- Closes a small gearbox from above and carries its motor. The box drives a side brush of a floor robot.
- Datum: brush axis, z = 0 on the floor.
- The gearbox's rim is flat at z = 44.6 and 1.8 mm wide. It is stretched round four circles: radius 13.6 at the brush axis, 14.4 at (-22.9, 15.5), 15.2 at (-30.4, 2.5) and 17.7 at (-13.5, -3.6). Its screw holes, for 2.6 mm screws, are at (-1.5, 22.5), (-42, 18) and (-22, -25).
- Two 2 mm steel pins end at z = 45, at (-13.5, -3.6) and (-30.4, 2.5). The gears on them end at z = 38.0 and 44.1 and need 0.2 mm of end play.
- Motor: 24.4 mm across, axis at (-22.9, 15.5), face at z = 46.4, with a 6.4 mm boss. Two M2 holes 17 mm apart lie on a line at 150 degrees from x. Screws are 3 mm long and may enter by 1.5 mm at most.
- Tooth forces up to 9 N on the pins. Hair and dust outside.
- 200,000 a year.

Two things set the plate's thickness. The rim and the motor's face are 1.8 mm apart, and a 3 mm screw through 1.8 mm enters the motor by 1.2 mm, under its limit of 1.5. The cover is moulded in ABS, as tooth forces of 9 N are small.

A ring 9 mm high stands round the motor, with a 24.6 mm bore that widens upward for draft. It steadies the can, so the two small screws needn't take every knock. A 6.5 mm hole centres the motor's boss.

Below the plate, two 4.8 mm bosses reach down to z = 38.2 and 44.3, which leaves each gear its 0.2 mm of play. Their 2.06 mm bores hold the pins' upper ends loosely enough to go on by hand, and are blind, so dust stays out. The outline follows the gearbox, with three ears for its screws.

The part in CadQuery (millimetres):

```python
"""Left brush cover."""

import math
import cadquery as cq

DRAFT = 1
PLAY = 0.2
CLEAR = 2.9
PINION, WHEEL_TEETH, BRUSH_TEETH, MODULES = 12, 48, 28, (0.5, 0.6, 0.7)
GEAR_PIN = 2
GEAR_L = 10.7
STAGES = [m * (PINION + WHEEL_TEETH) / 2 for m in MODULES]
MOTOR_D = 24.4
MOTOR_HOLES = 17
MOTOR_BOSS = 6.4
BRUSH_TRAIN = (195, 160, 60)  # direction of each stage from the one before
BRUSH_CASE_TOP = 44.6
BRUSH_WALL = 1.8
BRUSH_GEAR_Z = 27.3
BRUSH_FIRST_Z = 33.4
BRUSH_EARS = [(-1.5, 22.5), (-42, 18), (-22, -25)]


def tan(degrees):
    return math.tan(math.radians(degrees))


def polar(r, degrees, about=(0, 0)):
    return about[0] + r * math.cos(math.radians(degrees)), about[1] + r * math.sin(math.radians(degrees))


def hull(z, *circles):
    """The outline at height z stretched round circles (centre, radius), which are given anticlockwise."""
    normals = []
    for (a, ra), (b, rb) in zip(circles, circles[1:] + circles[:1]):
        normals.append(math.degrees(math.atan2(b[1] - a[1], b[0] - a[0]) - math.acos((ra - rb) / math.dist(a, b))))
    plan = cq.Workplane("XY", origin=(0, 0, z)).moveTo(*polar(circles[0][1], normals[-1], circles[0][0]))
    for k, (centre, r) in enumerate(circles):
        after, r_after = circles[(k + 1) % len(circles)]
        middle = normals[k - 1] + (normals[k] - normals[k - 1]) % 360 / 2
        plan = plan.threePointArc(polar(r, middle, centre), polar(r, normals[k], centre))
        plan = plan.lineTo(*polar(r_after, normals[k], after))
    return plan.close()


def peg(place, d, z0, z1, taper):
    """A round boss or hole of diameter d at z0, which narrows by taper toward z1."""
    h = abs(z1 - z0)
    direction = cq.Vector(0, 0, math.copysign(1, z1 - z0))
    return cq.Workplane(obj=cq.Solid.makeCone(d / 2, d / 2 - h * tan(taper), h, cq.Vector(*place, z0), direction))


BRUSH_SECOND = polar(MODULES[2] * (PINION + BRUSH_TEETH) / 2, BRUSH_TRAIN[0])
BRUSH_FIRST = polar(STAGES[1], BRUSH_TRAIN[1], BRUSH_SECOND)
BRUSH_MOTOR = polar(STAGES[0], BRUSH_TRAIN[2], BRUSH_FIRST)
BRUSH_MOTOR_Z = BRUSH_CASE_TOP + BRUSH_WALL
BRUSH_MOTOR_TURN = BRUSH_TRAIN[2] + 90


def make_left_brush_cover():
    cover = hull(
        BRUSH_CASE_TOP, ((0, 0), 13.6), (BRUSH_MOTOR, 14.4), (BRUSH_FIRST, 15.2), (BRUSH_SECOND, 17.7)
    ).extrude(BRUSH_WALL)
    for x, y in BRUSH_EARS:
        root = ((x + BRUSH_SECOND[0] - 4) / 2, (y + BRUSH_SECOND[1] + 4) / 2)
        cover = cover.union(hull(BRUSH_CASE_TOP, ((x, y), 3.4), (root, 6)).extrude(BRUSH_WALL))

    screws = [polar(r, BRUSH_MOTOR_TURN, BRUSH_MOTOR) for r in (MOTOR_HOLES / 2, -MOTOR_HOLES / 2)]
    cover = (
        cover.pushPoints(BRUSH_EARS).circle(CLEAR / 2).cutThruAll()
        .pushPoints([BRUSH_MOTOR]).circle((MOTOR_BOSS + 0.1) / 2).cutThruAll()
        .pushPoints(screws).circle(2.3 / 2).cutThruAll()
    )

    socket = peg(BRUSH_MOTOR, MOTOR_D + 3.6, BRUSH_MOTOR_Z, BRUSH_MOTOR_Z + 9, DRAFT).cut(
        peg(BRUSH_MOTOR, MOTOR_D + PLAY, BRUSH_MOTOR_Z, BRUSH_MOTOR_Z + 9, -DRAFT)
    )
    cover = cover.union(socket)

    for place, gear in ((BRUSH_SECOND, BRUSH_GEAR_Z), (BRUSH_FIRST, BRUSH_FIRST_Z)):
        pin = (
            cq.Workplane("XY", origin=(*place, gear + GEAR_L))
            .circle((GEAR_PIN + 0.06) / 2)
            .extrude(BRUSH_MOTOR_Z - 1 - gear - GEAR_L)
        )
        cover = cover.union(peg(place, 4.8, BRUSH_CASE_TOP, gear + GEAR_L + PLAY, DRAFT)).cut(pin)
    return cover


result = make_left_brush_cover()
```
